- Joins a servo motor to a robot wrist and carries its front bearing and oil seal.
- Datum: mounting face z = 0 on the shaft axis, z toward the motor.
- Wrist: bore 95 H7, 12 deep; four M8 screws from behind, 145 circle, at 45° and every 90°; M12 jacking rods at 135° and 315°. An O-ring 105 × 3 seals the flat joint.
- Bearing 52 × 15 starts at z = −10, its 57.9 snap ring at 1.4. Washer 60 × 3 at 5, circlip 60 × 2 at 8, seal 62 × 7 at 13.
- Motor frame: starts at z = 18, bore 120, M6 threads at (−36, 58.5) and every 90°.
- Coil ends: radius 36 to 54, from z = 21. Stator's sheet stack: in the frame's bore, from z = 31, give or take one 0.35 sheet.
- Bearing load 2,150 N radial; −25 to 110 °C; oil in front.
- Clear square: 145.
- 4,000 a year.

Pockets, ribs and a bearing hub in one light piece, 4,000 times a year, point to a die casting in A380, with the fits, grooves, holes and screw seats machined.

The plan is 130 square with corners rounded to a 162 circle. The M8 screws clamp 13 mm of metal on spot faces; two holes are tapped M12, which an M8 still passes. The joint's groove is 2.3 deep and squeezes the 3 mm cord by 0.7.

The bearing bore is 51.975: a light press when cold, though at 110 °C the aluminium grows about 0.046 more than the ring. The snap ring's shoulder at z = 1.4 therefore does the locating. Washer, circlip and seal follow in steps that all open to the rear, so everything goes in from one side.

Behind the face the casting is cored out, with eight ribs from hub to rim that end at z = 14, clear of the coils. Four spigot arcs of 119.96 centre the frame. The M6 heads lie in open side notches, with 8 mm under them.

The model, in CadQuery:

```python
"""Front flange."""

import math
import cadquery as cq

WIDTH = 130
WIDE_LOBE, NARROW_LOBE, LOBE_R, RELIEF_R = 43, 40, 6.5, 14  # each side ends in two lobes; the reliefs between pass M8 cap screws with their washers
FRAME_X = 18
DRAFT, CORE_DRAFT = 1.5, 3
SPIGOT_L, SPIGOT_PLAY, SPIGOT_WALL = 3, 0.04, 2.5
STATOR_D = 120
TIE_A = WIDE_LOBE - 7
TIE_B = WIDTH / 2 - LOBE_R
FRONT_TIES = [(-TIE_A, TIE_B), (-TIE_B, -TIE_A), (TIE_A, -TIE_B), (TIE_B, TIE_A)]
TIE_POCKET = 13
CORED_WALL, SCREW_BOSS_R, SPIGOT_W = 2.5, 8, 22  # the castings are cored out between four spigot arcs
M6_CLEAR = 6.6
FLANGE_T, CORNER_D, NECK_BLEND = 14.5, 162, 2
PILOT_D, PILOT_L = 95, 10
RECESS_D, BOSS_D, RECESS_DEPTH = 76, 58, 4.5
GROOVE_ID, GROOVE_OD, GROOVE_DEPTH = 104, 112, 2.3  # for the host's O-ring, 105 x 3
MOUNT_PCD, MOUNT_HOLE, JACK_THREAD = 145, 10, 12
MOUNT_ANGLES, JACK_ANGLES = (45, 225), (135, 315)  # two holes are tapped M12 for the long rods that jack the motor out
SPOT_D, SPOT_X, SPOT_WALL = 19, 13, 3
FRONT_SEAT_X = 10
EDGE_BREAK, GROOVE_BREAK, NOTCH_FLARE = 0.3, 0.2, 0.5  # on the cut edges that a hand or the O-ring meets
EAR_CORE, EAR_CORE_D = (59.5, -43.5), 4.8
FRONT_HUB_D, FRONT_HUB_X, FLANGE_WEB, RIB, RIB_X = 70, 20, 5.5, 3, 14
FRONT_OD = 52
FRONT_W = 15
FRONT_SEAT_D = FRONT_OD - 0.025  # a light press, since the aluminium grows away from the ring when warm
SNAP_X = 1.4
SUPPORT_OD = 60
SUPPORT_T = 3
SUPPORT_X = FRONT_W - PILOT_L
CLIP_X = SUPPORT_X + SUPPORT_T
CLIP_GROOVE_D = 63
CLIP_GROOVE_W = 2.15
SEAL_OD = 62
SEAL_W = 7
SEAL_X = FRONT_HUB_X - SEAL_W
STACK_X = 31
FRONT_SPIGOT_X = STACK_X - 1  # leaves room for a high stack


def polar(r, angle):
    return r * math.cos(math.radians(angle)), r * math.sin(math.radians(angle))


def lean(depth, angle=CORE_DRAFT):
    return depth * math.tan(math.radians(angle))


def quarter_turns(x, y):
    """A point and its copies on the other three sides."""
    return [(x, y), (-y, x), (-x, -y), (y, -x)]


def on_four_sides(body):
    """A body with its copies on the other three sides."""
    pair = body.union(body.rotate((0, 0, 0), (0, 0, 1), 180))
    return pair.union(pair.rotate((0, 0, 0), (0, 0, 1), 90))


def half_section(corners):
    """A section to revolve about z, from corners (r, z) or (r, z, fillet radius)."""
    section = cq.Sketch().face(cq.Wire.makePolygon([cq.Vector(c[0], c[1], 0) for c in corners], close=True))
    for r, z, radius in (c for c in corners if len(c) == 3):
        section = section.reset().vertices(cq.selectors.NearestToPointSelector((r, z, 0))).fillet(radius)
    return cq.Workplane("XZ").placeSketch(section.reset())


def ring(inner, outer, z0, z1):
    """A ring between two diameters."""
    return cq.Workplane("XY", origin=(0, 0, z0)).circle(outer / 2).circle(inner / 2).extrude(z1 - z0)


def frame_outline(inset=0):
    side, wide, narrow = WIDTH / 2 - inset, WIDE_LOBE - inset, NARROW_LOBE - inset
    turns = zip(quarter_turns(side, -narrow), quarter_turns(side, wide), quarter_turns(narrow, wide))
    points = [cq.Vector(x, y, 0) for corners in turns for x, y in corners]
    return (
        cq.Sketch()
        .face(cq.Wire.makePolygon(points, close=True))
        .vertices("not (>X or <X or >Y or <Y)")
        .fillet(RELIEF_R + inset)
        .reset()
        .vertices(">X or <X or >Y or <Y")
        .fillet(LOBE_R - inset)
        .reset()
    )


def lobe_cores(joint, floor):
    """Pockets that hollow a casting's lobes, from just beyond its joint face to its floor."""
    mouth = joint + SPIGOT_L + 1
    near, far = SPIGOT_W / 2, WIDTH / 2
    outline = (
        frame_outline(CORED_WALL)
        .push([((near + far) / 2, (near + far) / 2)])
        .rect(far - near, far - near, mode="i")
        .push([FRONT_TIES[-1]])
        .circle(SCREW_BOSS_R, mode="s")
        .push([polar(MOUNT_PCD / 2, 45)])
        .circle(SPOT_D / 2 + SPOT_WALL, mode="s")
        .push([(0, 0)])
        .circle(WIDTH / 3, mode="s")
        .reset()
        # Corners beside the spigot arcs, then those at the bosses
        .vertices("<X or <Y")
        .fillet(2)
        .reset()
        .vertices(cq.selectors.BoxSelector((38, 28, -1), (63, 52, 1)))
        .fillet(2)
        .reset()
    )
    core = (
        cq.Workplane("XY", origin=(0, 0, mouth))
        .placeSketch(outline)
        .extrude(floor - mouth, taper=CORE_DRAFT)
        .faces("<Z")
        .edges()
        .fillet(0.8)
    )
    return on_four_sides(core)


def spigot_arcs(joint, corners):
    """A revolved section that stands on the joint face, kept at the middle of each side."""
    height = max(z - joint for r, z in corners)
    bar = cq.Workplane("XY", origin=(0, 0, joint)).rect(WIDTH, SPIGOT_W).extrude(1.5 * height, taper=DRAFT)
    return bar.union(bar.rotate((0, 0, 0), (0, 0, 1), 90)).intersect(half_section(corners).revolve())


def flange_outline():
    return cq.Sketch().rect(WIDTH, WIDTH).circle(CORNER_D / 2, mode="i").vertices().fillet(5).reset()


def neck():
    return cq.Workplane("XY").placeSketch(frame_outline()).extrude(FRAME_X, taper=DRAFT)


def neck_blend(back):
    """The fillet between the back of the flange's corners and its neck; it runs out toward the sides."""
    return (
        neck()
        .union(cq.Workplane("XY").circle(CORNER_D).extrude(FLANGE_T))
        .edges()
        .filter(lambda e: abs(e.Center().z - FLANGE_T) < 0.01 and math.hypot(e.startPoint().x, e.startPoint().y) < WIDTH)
        .fillet(NECK_BLEND)
        .intersect(back.wires().toPending().extrude(NECK_BLEND + 0.5, taper=30, combine=False))
    )


def front_flange_casting():
    """The flange before its bore, grooves and holes are cut; pilot and spigot arcs are drawn at their machined size. z = 0 is the mounting face."""
    spigot_r, top = (STATOR_D - SPIGOT_PLAY) / 2, FRONT_SPIGOT_X
    pocket_r, hub_r, floor = STATOR_D / 2 - SPIGOT_WALL, FRONT_HUB_D / 2, RECESS_DEPTH - PILOT_L
    flange = (
        cq.Workplane("XY")
        .placeSketch(flange_outline())
        .extrude(FLANGE_T, taper=DRAFT)
        .faces(">Z")
        .edges()
        .fillet(1)
    )
    flange = flange.union(neck_blend(flange.faces(">Z"))).union(neck())
    # Pilot in front; hub, and spigot for the frame, behind
    flange = (
        flange
        .union(half_section([(0, -PILOT_L), (PILOT_D / 2 - 0.5, -PILOT_L), (PILOT_D / 2, 0.5 - PILOT_L), (PILOT_D / 2, 0), (0, 0)]).revolve())
        .union(cq.Workplane("XY").circle(hub_r + 1).extrude(top))
        .union(spigot_arcs(FRAME_X, [(0, FRAME_X), (spigot_r, FRAME_X), (spigot_r, top - 0.5), (spigot_r - 0.5, top), (0, top)]))
    )
    # Recess between pilot and bearing boss
    side = lean(RECESS_DEPTH)
    flange = flange.cut(half_section([(BOSS_D / 2, -PILOT_L), (RECESS_D / 2, -PILOT_L), (RECESS_D / 2 - side, floor, 1), (BOSS_D / 2 + side, floor, 1)]).revolve())
    # Pocket for the coil ends, with eight ribs
    deep = floor + 4
    pocket = half_section([(0, top), (0, FRONT_HUB_X), (hub_r, FRONT_HUB_X), (hub_r + lean(FRONT_HUB_X - deep), deep, 1.5), (PILOT_D / 2 - 4, deep, 1.5),
                           (PILOT_D / 2 - 4 + lean(FLANGE_WEB - deep), FLANGE_WEB, 2), (pocket_r - lean(top - FLANGE_WEB, 2), FLANGE_WEB, 1.5), (pocket_r, top)]).revolve()
    low_ribs = (
        cq.Workplane("XY", origin=(0, 0, deep - 1))
        .polarArray((hub_r + PILOT_D / 2) / 2 - 1, 0, 360, 8)
        .rect(PILOT_D / 2 - hub_r - 1, RIB + 1)
        .extrude(FLANGE_WEB - deep + 1, taper=2)
    )
    high_ribs = (
        cq.Workplane("XY", origin=(0, 0, FLANGE_WEB))
        .polarArray((hub_r + WIDTH / 2) / 2 - 1, 0, 360, 8)
        .rect(WIDTH / 2 - hub_r, RIB + 1 - 2 * lean(FLANGE_WEB - deep + 1, 2))
        .extrude(RIB_X - FLANGE_WEB, taper=2)
    )
    ear_cores = (
        cq.Workplane("XY", origin=(0, 0, FRAME_X))
        .pushPoints(quarter_turns(*EAR_CORE))
        .circle(EAR_CORE_D / 2)
        .extrude(FLANGE_WEB - FRAME_X, taper=CORE_DRAFT)
    )
    return flange.cut(pocket).cut(lobe_cores(FRAME_X, FLANGE_WEB)).union(low_ribs).union(high_ribs).cut(ear_cores)


FLANGE_BORE = [(SEAL_OD / 2 + 0.6, FRONT_HUB_X), (SEAL_OD / 2, FRONT_HUB_X - 1), (SEAL_OD / 2, SEAL_X), (SUPPORT_OD / 2 + 0.05, SEAL_X), (SUPPORT_OD / 2 + 0.05, SNAP_X),
               (FRONT_OD / 2 + 0.5, SNAP_X), (FRONT_SEAT_D / 2, SNAP_X - 0.5), (FRONT_SEAT_D / 2, -PILOT_L)]


def flared_notches():
    """The notches as milled: their mouths flare, which breaks the upright edges."""
    r, flare = TIE_POCKET / 2, 2 * NOTCH_FLARE
    notch = (
        cq.Workplane("XY")
        .moveTo(-TIE_A + r, TIE_B)
        .lineTo(-TIE_A + r, WIDTH / 2 - NOTCH_FLARE)
        .lineTo(-TIE_A + r + flare, WIDTH / 2 + NOTCH_FLARE)
        .lineTo(-TIE_A - r - flare, WIDTH / 2 + NOTCH_FLARE)
        .lineTo(-TIE_A - r, WIDTH / 2 - NOTCH_FLARE)
        .lineTo(-TIE_A - r, TIE_B)
        .threePointArc((-TIE_A, TIE_B - r), (-TIE_A + r, TIE_B))
        .close()
        .extrude(FRONT_SEAT_X)
    )
    return on_four_sides(notch)


def on_mounting_face(edge, r0, r1):
    """Whether an edge lies on the mounting face and starts between two radii."""
    return abs(edge.Center().z) < 0.01 and r0 < edge.startPoint().Length < r1


def is_hole_mouth(edge, z, radii):
    """Whether an edge is the mouth, at height z, of a hole with one of the radii."""
    return edge.geomType() == "CIRCLE" and abs(edge.Center().z - z) < 0.01 and any(abs(edge.radius() - r) < 0.01 for r in radii)


flange = (
    front_flange_casting()
    .cut(half_section([(0, FRONT_HUB_X), *FLANGE_BORE, (0, -PILOT_L)]).revolve())
    .cut(ring(SUPPORT_OD, CLIP_GROOVE_D, CLIP_X, CLIP_X + CLIP_GROOVE_W))
    .cut(ring(GROOVE_ID, GROOVE_OD, 0, GROOVE_DEPTH))
)
# Mounting holes, spot-faced behind
for angles, size in ((MOUNT_ANGLES, MOUNT_HOLE), (JACK_ANGLES, JACK_THREAD)):
    flange = flange.pushPoints([polar(MOUNT_PCD / 2, a) for a in angles]).circle(size / 2).cutThruAll()
flange = flange.cut(
    cq.Workplane("XY", origin=(0, 0, SPOT_X)).polarArray(MOUNT_PCD / 2, 45, 360, 4).circle(SPOT_D / 2).extrude(FLANGE_T)
)
# The frame screws lie in notches that open to the sides
flange = flange.cut(flared_notches()).pushPoints(FRONT_TIES).circle(M6_CLEAR / 2).cutThruAll()
# Broken edges: round the mounting face, at both ends of the mounting holes, at the seal's shoulder, and along the groove
flange = (
    flange.edges()
    .filter(
        lambda e: on_mounting_face(e, GROOVE_OD / 2 + 1, WIDTH)
        or is_hole_mouth(e, SPOT_X, (MOUNT_HOLE / 2, JACK_THREAD / 2))
        or is_hole_mouth(e, SEAL_X, (SUPPORT_OD / 2 + 0.05,))
    )
    .chamfer(EDGE_BREAK)
)
flange = (
    flange.edges()
    .filter(lambda e: on_mounting_face(e, GROOVE_ID / 2 - 1, GROOVE_OD / 2 + 1))
    .chamfer(GROOVE_BREAK)
)

result = flange
```
